- Keeps one rotor of a beginner's quadcopter off walls. It goes on and comes off by hand, often.
- Datum: rotor axis, floor z 0, +x away from the craft; mm.
- It grips the foot cap, a 9.5 cylinder from z 13.8 to 16, under a motor housing 11 across.
- The cap has a chin 4.4 wide toward -x, and two lugs at ±y, out to radius 5.15, that retain whatever sits above z 14.
- At +x the cap carries a loop from z 16 up, with an opening 2.4 wide just outside the cylinder.
- Blades sweep a radius of 24, nowhere below z 27.3.
- The rotors stand in a square of 67.9, with the arms on its diagonals. Any flat upright wall must meet a guard before a blade.
- The craft weighs up to 40 g and hits things indoors.
- Four per craft, 800,000 a year.

A wall can come from any side, so the reach at 45° to the arm matters as much as straight ahead. A triangular loop with a shallow bow and rounded corners reaches 40 mm ahead and 38 mm at 45°, against 24 mm for the blade. It is 37 mm wide and rises at about 10°, staying below the blades.

PP bends in a knock and returns, and it stands repeated snapping. The bar is only 1.4 x 1.7 mm, to keep it light.

The collar is 2 mm tall and bored 9.3 mm for the 9.5 mm cap, so it grips. It is split toward the craft; the cap's chin fills the gap and stops it turning. A tooth in the cap's loop is the second key. The collar snaps up over the two lugs.

Heels under the legs' roots brace them. Offered upside down, they meet the motor housing before the collar can snap.

The part in FreeCAD (millimetres):

```python
"""Guard."""

import math
import FreeCAD as App
import Part
from FreeCAD import Vector

PLAY = 0.1  # a side, between mouldings
EDGE = 0.3  # broken edges and lead-ins
Z_SILL = 15.9
Z_ARM = Z_SILL + PLAY
BARB_W = 2
CAP_R = 4.75
CAP_WALL = 0.8
CHIN_W = 4.4
COLLAR_R, COLLAR_H, COLLAR_GRIP = 6, 2, 0.2
HEEL_H, HEEL_R = 1, 6.6  # under the collar, at the legs' roots
GUARD_REACH, GUARD_BOW_R, GUARD_CORNER_R = 40.1, 68, 5  # outer edge
GUARD_SPREAD, GUARD_ROOT = 27.5, 1.6  # a leg's angle, and its outer edge's offset at the rotor axis
BAR_W, BAR_H, BAR_EDGE = 1.4, 1.7, 0.3
GUARD_RISE, Z_GUARD = 10.2, 13.4  # the loop's middle plane meets the rotor axis at this height


def guard_loop(inset, z):
    """One edge of the loop: two straight legs and a shallow bow."""
    spread = math.radians(GUARD_SPREAD)
    root = GUARD_ROOT - inset / math.cos(spread)
    along = Vector(math.cos(spread), math.sin(spread), 0)
    out = Vector(-math.sin(spread), math.cos(spread), 0)
    bow = Vector(GUARD_REACH - GUARD_BOW_R, 0, 0)

    # the corner's centre, tangent to the leg and to the bow
    reach = GUARD_BOW_R - GUARD_CORNER_R
    offset = GUARD_ROOT * math.cos(spread) - GUARD_CORNER_R
    run = bow.dot(along) + math.sqrt(reach**2 - (offset - bow.dot(out)) ** 2)
    corner = out * offset + along * run
    radial = (corner - bow) * (1 / reach)
    middle = out + radial
    middle.normalize()

    r = GUARD_CORNER_R - inset
    apex = Vector(-root / math.tan(spread), 0, z)
    tip = Vector(GUARD_REACH - inset, 0, z)
    upper = [corner + d * r + Vector(0, 0, z) for d in (out, middle, radial)]
    lower = [Vector(p.x, -p.y, p.z) for p in upper]
    edges = [
        Part.LineSegment(apex, lower[0]),
        Part.Arc(lower[0], lower[1], lower[2]),
        Part.Arc(lower[2], tip, upper[2]),
        Part.Arc(upper[2], upper[1], upper[0]),
        Part.LineSegment(upper[0], apex),
    ]
    return Part.Face(Part.Wire([e.toShape() for e in edges]))


def guard_frame(z, height):
    """The loop between its outer and inner edges, upright from z."""
    up = Vector(0, 0, height)
    return guard_loop(0, z).extrude(up).cut(guard_loop(BAR_W, z).extrude(up))


slab = Part.makeBox(3 * GUARD_REACH, 2 * GUARD_REACH, BAR_H, Vector(-GUARD_REACH, -GUARD_REACH, -BAR_H / 2))
slab.Placement = App.Placement(Vector(0, 0, Z_GUARD), App.Rotation(Vector(0, 1, 0), -GUARD_RISE))

guard = guard_frame(Z_GUARD - BAR_H, GUARD_REACH / 2).common(slab)
guard = guard.cut(Part.makeCylinder(COLLAR_R - 0.6, 4 * BAR_H, Vector(0, 0, Z_GUARD - 2 * BAR_H)))
flats = [f for f in guard.Faces if abs(f.normalAt(0, 0).z) > 0.9]
guard = guard.makeChamfer(
    BAR_EDGE,
    [e for f in flats for e in f.Edges if math.hypot(e.CenterOfMass.x, e.CenterOfMass.y) > COLLAR_R],
)

# split collar, a little closer than the cap that it grips
base = Vector(0, 0, Z_ARM - COLLAR_H)
collar = Part.makeCylinder(COLLAR_R, COLLAR_H, base)
collar = collar.cut(Part.makeCylinder(CAP_R - COLLAR_GRIP / 2, COLLAR_H, base))
collar = collar.makeChamfer(0.2, [e for e in collar.Edges if isinstance(e.Curve, Part.Circle)])
collar = collar.cut(
    Part.makeBox(
        2 * COLLAR_R,
        CHIN_W + 2 * PLAY,
        COLLAR_H,
        Vector(-2 * COLLAR_R, -CHIN_W / 2 - PLAY, Z_ARM - COLLAR_H),
    )
)

# a tooth keys the guard in the cap's loop
tooth = Part.makeBox(
    COLLAR_R - CAP_R - 3 * PLAY,
    BARB_W + 2 * PLAY,
    EDGE + CAP_WALL,
    Vector(CAP_R + 1.5 * PLAY, -BARB_W / 2 - PLAY, Z_ARM - EDGE),
)
tooth = tooth.makeChamfer(0.2, [e for e in tooth.Edges if e.BoundBox.ZMin > Z_ARM])

# heels brace the legs' roots; upside down they meet the motor housing before the collar can snap
z_heel = Z_ARM - COLLAR_H - HEEL_H
heels = guard_frame(z_heel, HEEL_H + EDGE)
heels = heels.common(Part.makeCylinder(HEEL_R, HEEL_H + EDGE, Vector(0, 0, z_heel)))
heels = heels.cut(Part.makeCylinder(CAP_R + PLAY, HEEL_H + EDGE, Vector(0, 0, z_heel)))

result = guard.fuse(collar).fuse(tooth).fuse(heels).removeSplitter()
Part.show(result)
```
